An open impeller lifts 15 m³/h of filtered water through the middle of a pool robot. It needs a duct around it, and protection from a finger reaching in sideways when a basket is out.

Put the datum on the tops of four posts, which stand at x and y ±29.5 mm and take 3.5 mm thread-forming screws. The housing roof lies 16.8 mm below them, and water arrives from all sides through that gap. The impeller is 63 mm across, and its hub fills 4 to 24 mm above the datum. At 42 mm begins the outlet, a 65 mm bore in a separate piece. The water leaves the blades swirling, and that swirl is wasted thrust.

Neighbours leave ±41 mm in x. The piece lives in chlorinated water, out of the sun. 10,000 a year.

The duct has a 65 mm bore at the top, to match the outlet, and widens slightly downward for the mould. This leaves 1.2 to 1.4 mm round the blade tips. Its mouth flares to 68 mm to lead the water in. At 41.5 mm tall, it stops 0.5 mm short of the outlet piece.

Thirty bars hang from the foot to 1 mm above the roof, with gaps of about 5 mm. Twenty would leave a little over 8 mm, which holds back an adult's finger but lets through a small child's, about 6 mm thick, and the blades begin only 5 mm above the foot. Thirty stop that finger too, and still leave about 2,500 mm² for the water, which enters at 1.7 m/s instead of 1.5 m/s. Above the impeller, six vanes 13 mm deep take out swirl. They meet a central ring and start 4.5 mm over the hub.

ABS is enough out of the sun, and one moulding makes duct, bars, vanes and the four 3 mm thick lugs. The core forms duct and vanes, and the tool parts at the foot.

The model, in build123d:

```python
"""Impeller guard. Impeller guard: a duct on four lugs, with bars that keep even a small child's fingers out and vanes that take the swirl out. z = 0 is its foot."""

import math
from build123d import *

DRAFT = 1
FINE_DRAFT = 0.6
CLEAR = {2.9: 3.3, 3: 3.4, 3.5: 3.9, 4: 4.3, 4.2: 4.6, 4.8: 5.2, 5: 5.4, 6: 6.4}  # clearance holes
SCREW_SEAT = 3  # plastic under the head of a screw
OUTLET_D = 65
BOX_WALL = 4
PUMP_Z = 122
HOLDER_T = 5
SHROUD_Z, SHROUD_H, SHROUD_WALL, SHROUD_BARS, SHROUD_POSTS = 148, 41.5, 2.6, 30, [(sx * 29.5, sy * 29.5) for sx in (-1, 1) for sy in (-1, 1)]
CUT = Mode.SUBTRACT


def poly(points, r=0):
    """A polygon; a point's third number is its own corner radius."""
    corners, edges, ends = [Vector(*p[:2]) for p in points], [], []
    for k, (point, corner) in enumerate(zip(points, corners)):
        radius = point[2] if len(point) > 2 else r
        a, b = (corners[k - 1] - corner).normalized(), (corners[(k + 1) % len(corners)] - corner).normalized()
        half = math.acos(max(-1, min(a.dot(b), 1))) / 2
        reach = radius / math.tan(half)
        ends.append((corner + a * reach, corner + b * reach))
        if radius:
            edges.append(Edge.make_three_point_arc(ends[k][0], corner + (a + b).normalized() * (radius / math.sin(half) - radius), ends[k][1]))
    edges += [Edge.make_line(ends[k - 1][1], ends[k][0]) for k in range(len(ends))]
    face = Face(Wire(edges))
    return face if face.normal_at().Z > 0 else -face


def rect(u0, u1, v0, v1, r=0):
    return poly([(u0, v0), (u1, v0), (u1, v1), (u0, v1)], r)


def disc(u, v, d):
    return Face(Wire.make_circle(d / 2, Plane((u, v, 0))))


def oblong(u, v, length, width, angle=0):
    with BuildSketch() as outline:
        with Locations((u, v)):
            SlotOverall(length, width, rotation=angle)
    return outline.face()


def prism(axis, outline, start, end, draft=0):
    """The outline drawn from start to end along the axis; draft narrows it on the way."""
    plane, way = {"x": (Plane.YZ, 1), "y": (Plane.XZ, -1), "z": (Plane.XY, 1)}[axis]
    run = Vector(0, 0, (end - start) * way)
    solid = Solid.extrude(outline, run)
    if draft:
        walls = [f for f in solid.faces() if abs(f.normal_at().Z) < 0.5]
        solid = solid.draft(walls, Plane((0, 0, 0), z_dir=run), draft)
    return solid.moved(plane.offset(start * way).location)


def pad(axis, outline, start, end, draft=FINE_DRAFT):
    add(prism(axis, outline, start, end, draft))


def pins(axis, places, d, start, end, draft=0):
    return [prism(axis, disc(*p, d), start, end, draft) for p in places]


def holes(axis, places, d, start, end, draft=0):
    add(pins(axis, places, d, start, end, draft), mode=CUT)


def turned(points, r=0):
    """A profile in (radius, z), revolved about z."""
    return Solid.revolve(poly(points, r).moved(Plane.XZ.location), 360, Axis.Z)


def around(shapes, count, first=0):
    return [s.rotate(Axis.Z, first + 360 * k / count) for k in range(count) for s in shapes]


ROOF_Z = PUMP_Z + HOLDER_T + 0.2 + BOX_WALL

r = OUTLET_D / 2
with BuildPart() as shroud:
    add(turned([(0, 0), (r + SHROUD_WALL + 1.2, 0), (r + SHROUD_WALL, SHROUD_H, 0.6), (0, SHROUD_H)]))
    for angle in (45, -45):
        pad("z", oblong(0, 0, 2 * math.hypot(*SHROUD_POSTS[0]) + 10, 11, angle), 0, SCREW_SEAT, 0)
    add(turned([(0, 0), (r + 1.5, 0), (r + 0.4, 2.5), (r, SHROUD_H), (0, SHROUD_H)]), mode=CUT)
    add(around([prism("z", rect(9, r + 1.2, -1, 1), SHROUD_H, SHROUD_H - 13, DRAFT)], 6))
    bar = prism("z", rect(r + 1.5, r + SHROUD_WALL + 0.9, -1.2, 1.2), 0, ROOF_Z + 1 - SHROUD_Z, FINE_DRAFT)
    add(around([bar], SHROUD_BARS))  # they leave gaps of about 5, too narrow for a child's finger
    add(turned([(8, SHROUD_H - 13), (10, SHROUD_H - 13), (10.2, SHROUD_H), (7.8, SHROUD_H)]))
    holes("z", SHROUD_POSTS, CLEAR[3.5], 0, SCREW_SEAT)

result = shroud.part
```
